A robot's turret swings 175° to either side of straight ahead, and then must hit something solid. Design that fixed block, which stands behind the turret on the base.

Measure from the turret's axis and from the base's pad. The pad is flat, 132 wide, from radius 205 to 255, with metal below for threads 20 deep. A round steel pin on the turret, 25 across, points outward with its axis 68 above the pad. Its full diameter ends at radius 226.

Stay outside radius 200 and under 90 high. From radius 230 outward a hose passes over, and the limit falls to 70 at radius 250.

The drive's peak of 2450 N m must leave the block unharmed. In a crash it may bend, but must then be easy to change. 200 a year, in a spray booth.

The last degree of swing fixes the top. The blade is 9 mm thick where the pin meets it, so contact comes at about 175.4°. With 18 mm it would come at 174°, inside the working range.

Below the blade an 18 mm trunk takes the bending. The pin pushes with 2450 / 0.21 = 11.7 kN, 50 mm above the foot. On a section of 18 × 40 that gives 270 MPa. The pin meets the blade at its inner edge, 20 mm off the section's middle, and this twist adds 72 MPa of shear. Together they come to about 300 MPa, under the 345 MPa at which S355 yields in 40 mm plate. A harder crash bends the trunk, and four M12 screws release the block.

The blade itself is too weak. The pin pushes 10 mm above the trunk, which on 9 × 40 gives 216 MPa, and the same twist adds about 250 MPa of shear. Together that is about 490 MPa, so the blade yields at the drive's peak, and the block as drawn misses that need. Both faces of the blade must be milled to lie along the pin, each 4.6° off the middle plane: still 9 mm apart at the inner edge, but 15.5 mm at the outer. The pin then bears from radius 210 to 226, on average 12 mm off the middle, and the blade's stress falls to about 200 MPa. Contact stays at 175.4°.

The whole side profile is plasma-cut from 40 mm plate. The sole is then faced, and the slope and holes are machined. The foot is 120 wide and 18 thick, below the pin's path. The top is 86 high and slopes down at 50° toward the outside, under the hose.

The part in build123d (millimetres):

```python
"""J1 stop. The origin lies on the base's pad, 230 from the turret's axis; y points outward and z up."""

import math
from collections import namedtuple
from build123d import *

Holes = namedtuple("Holes", "name plane points d depth kind head", defaults=("drill", None))  # kind: drill, tap, ream, sink; head: counterbore (d, depth)
PITCH = {3: 0.5, 4: 0.7, 5: 0.8, 6: 1, 8: 1.25, 10: 1.5, 12: 1.75, 16: 2}
CLEAR = {3: 3.4, 4: 4.5, 5: 5.5, 6: 6.6, 8: 9, 10: 11, 12: 13.5, 20: 22}


def grid(xs, ys):
    return [(x, y) for y in ys for x in xs]


def facing(way, x=0, y=0, z=0):
    """A face that looks that way; on upright faces the second coordinate is the height."""
    normal, across = {"+X": ((1, 0, 0), (0, 1, 0)), "-X": ((-1, 0, 0), (0, -1, 0)), "+Y": ((0, 1, 0), (-1, 0, 0)),
                      "-Y": ((0, -1, 0), (1, 0, 0)), "+Z": ((0, 0, 1), (1, 0, 0)), "-Z": ((0, 0, -1), (1, 0, 0))}[way]
    return Plane((x, y, z), across, normal)


FIN_T = 9
FIN_W = 40
FIN_H = 86
FIN_R = 4
FIN_FOOT = (120, 18)
FIN_TRUNK = (18, 58)
FIN_POINTS = grid((-48, -26, 26, 48), (0,))


def outline(corners, plane=Plane.XY):
    """A sketch through corners (x, y) or (x, y, radius)."""
    ends, arcs = [], []
    for k, (x, y, *radius) in enumerate(corners):
        at, r = Vector(x, y), sum(radius)
        a, b = ((Vector(*corners[i % len(corners)][:2]) - at).normalized() for i in (k - 1, k + 1))
        half = math.radians(a.get_angle(b)) / 2
        ends.append((at + a * (r / math.tan(half)), at + b * (r / math.tan(half))))
        arcs.append([Edge.make_three_point_arc(ends[k][0], at + (a + b).normalized() * (r / math.sin(half) - r), ends[k][1])] if r else [])
    return plane * Face(Wire([e for k in range(len(corners)) for e in (Edge.make_line(ends[k - 1][1], ends[k][0]), *arcs[k])]))


def spun(corners, plane=Plane.XY):
    """The solid of revolution with corners (d, z) about the plane's normal."""
    return Solid.revolve(outline([(d / 2, *rest) for d, *rest in corners], Plane.XZ), 360, Axis.Z).moved(plane.location)


def drill(*patterns):
    """Holes; a tapped or reamed one has its lead-in, and its pilot runs on beyond it."""
    for h in patterns:
        top = h.head[1] if h.head else 0
        corners = [(0, 3), (h.head[0], 3), (h.head[0], -top)] if h.head else [(0, 0)]
        if h.kind == "sink":
            corners += [(2 * h.d, 0), (h.d, -h.d / 2), (h.d, -h.depth), (0, -h.depth)]
        elif h.kind == "drill":
            corners += [(h.d, -top), (h.d, -h.depth), (0, -h.depth)]
        else:
            pilot, end = pilot_of(h)
            corners += [(h.d + 0.6, -top), (h.d, -top - 0.3), (h.d, -h.depth), (pilot, -h.depth), (pilot, -end), (0, -end - 0.18 * pilot)]
        tool = spun(corners)
        add([tool.moved(place) for place in seats(h, 0)], mode=Mode.SUBTRACT)


def pilot_of(holes):
    """The drill under a tap or reamer, and its depth."""
    return (round(holes.d - PITCH[holes.d], 2), holes.depth + 2 * PITCH[holes.d]) if holes.kind == "tap" else (holes.d - 0.2, holes.depth + 1)


def seats(holes, lift=None):
    """Where the heads bear: in the counterbores, or so far above the face."""
    return [holes.plane.location * Pos(x, y, lift if lift is not None else -holes.head[1] if holes.head else 0) for x, y in holes.points]


FIN_HOLES = Holes("screws", facing("+Z", z=FIN_FOOT[1]), FIN_POINTS, CLEAR[12], FIN_FOOT[1])
FIN_SIDE = [(FIN_FOOT[0] / 2, 0), (FIN_FOOT[0] / 2, FIN_FOOT[1]), (FIN_TRUNK[0] / 2, FIN_FOOT[1], FIN_R), (FIN_TRUNK[0] / 2, FIN_TRUNK[1]), (FIN_T / 2, FIN_TRUNK[1], FIN_R), (FIN_T / 2, FIN_H)]
FIN_SLOPE = Plane(Pos(0, FIN_W / 2, FIN_TRUNK[1] + FIN_R) * Rot(-50, 0, 0))  # the hose passes over it

with BuildPart() as part:
    extrude(outline(FIN_SIDE + [(-x, *rest) for x, *rest in FIN_SIDE[::-1]], facing("-Y")), FIN_W / 2, both=True)
    split(bisect_by=FIN_SLOPE, keep=Keep.BOTTOM)
    drill(FIN_HOLES)

result = part.part
```
